A medical arm hangs on an operating table's side rail. This part reaches from the arm's clamp over the table top and presses on it, so that the overhang doesn't twist the rail. It sits on the clamp's flat upper face and is held by two M10 bolts, 40 mm apart. Measured from the line of those bolts toward the table, the clamp's face runs from -22 to +26 mm, the round flange of the arm's lift stands on it, 10 mm high, as far as -19, the table's edge is at +39, and an M10 thrust screw must stand at +94, midway between the bolts. The table's surface lies 13 mm below the clamp's face, and the screw's pad is 8 mm high. The pad pushes up with 2.9 kN at worst. A mattress lies on top and may be raised 35 mm above the table. 25 are needed a year.

This is a short cantilever under a mattress, so thickness is the scarce dimension. I mill it from 6061-T6 plate, 16 mm thick, which puts its top 29 mm above the table. The bending moment is greatest at the bolts: 2,900 N × 94 mm = 273 N m. There the plate is 84 wide, less two holes of 10.5, so the stress is 273,000 / (63 × 16² / 6) = 102 MPa, well under the alloy's yield of about 275 MPa.

From the clamp's edge outward the moment falls, so the plan tapers from 84 to 24 at the tip, which has rounded corners. The thrust screw runs in a thread through the full 16 mm. A flat plate with three holes and one outline needs no casting or welding at this volume.

The model, in FreeCAD:

```python
"""Upper fork. x runs toward the table and z up; the line of the bolts is at x = 76, and the clamp's face at z = 143."""

import FreeCAD as App
import Part
from FreeCAD import Vector

CLEAR = {2: 2.4, 3: 3.4, 4: 4.5, 5: 5.5, 6: 6.6, 8: 9, 10: 10.5}


def grid(us, vs):
    return [(u, v) for u in us for v in vs]


TABLE_RAIL_TOP = 130
CLAMP_X = (54, 102)
CLAMP_Z = (106, 143)
TABLE_Z = (100, TABLE_RAIL_TOP)
FORK_X = (60, CLAMP_X[1])
FORK_HALF = 42
FORK_T = 16
FORK_TIP_R = 12
FORK_SCREWS = grid((76,), (-20, 20))
THRUST_AT, THRUST_PAD, THRUST_SCREW, THRUST_ROOM = (170, 0), (50, 8), (10, 22), 5  # the pad's diameter and height; thread and length; how far the screw backs off
FORK_ARMS = (CLAMP_Z[1], TABLE_Z[0] - THRUST_PAD[1] - THRUST_ROOM - FORK_T)  # undersides of this fork and of a second one under the table, which isn't built here


def both_sides(corners):
    """The corners of a symmetric outline from those of its +u half."""
    return [*corners, *((-c[0], *c[1:]) for c in reversed(corners))]


def drill(shape, z, spots, d, depth):
    """Holes that go depth up from z."""
    holes = [Part.makeCylinder(d / 2, depth, Vector(x, y, z)) for x, y in spots]
    return shape.cut(holes)


def fork_arm(z, high):
    plan = both_sides([(FORK_HALF, FORK_X[0], 4), (FORK_HALF, FORK_X[1], 20), (FORK_TIP_R, THRUST_AT[0] + FORK_TIP_R, 10)])
    points = [Vector(x, y, z) for y, x, radius in plan]
    arm = Part.Face(Part.makePolygon(points + points[:1])).extrude(Vector(0, 0, high))
    for y, x, radius in plan:
        middle = Vector(x, y, z + high / 2)
        arm = arm.makeFillet(radius, [e for e in arm.Edges if e.CenterOfMass.distanceToPoint(middle) < 0.01])
    return drill(arm, z, [THRUST_AT], THRUST_SCREW[0], high)


def make_upper_fork():
    fork = fork_arm(FORK_ARMS[0], FORK_T)
    return drill(fork, FORK_ARMS[0], FORK_SCREWS, CLEAR[10], FORK_T)


result = make_upper_fork()
Part.show(result)
```
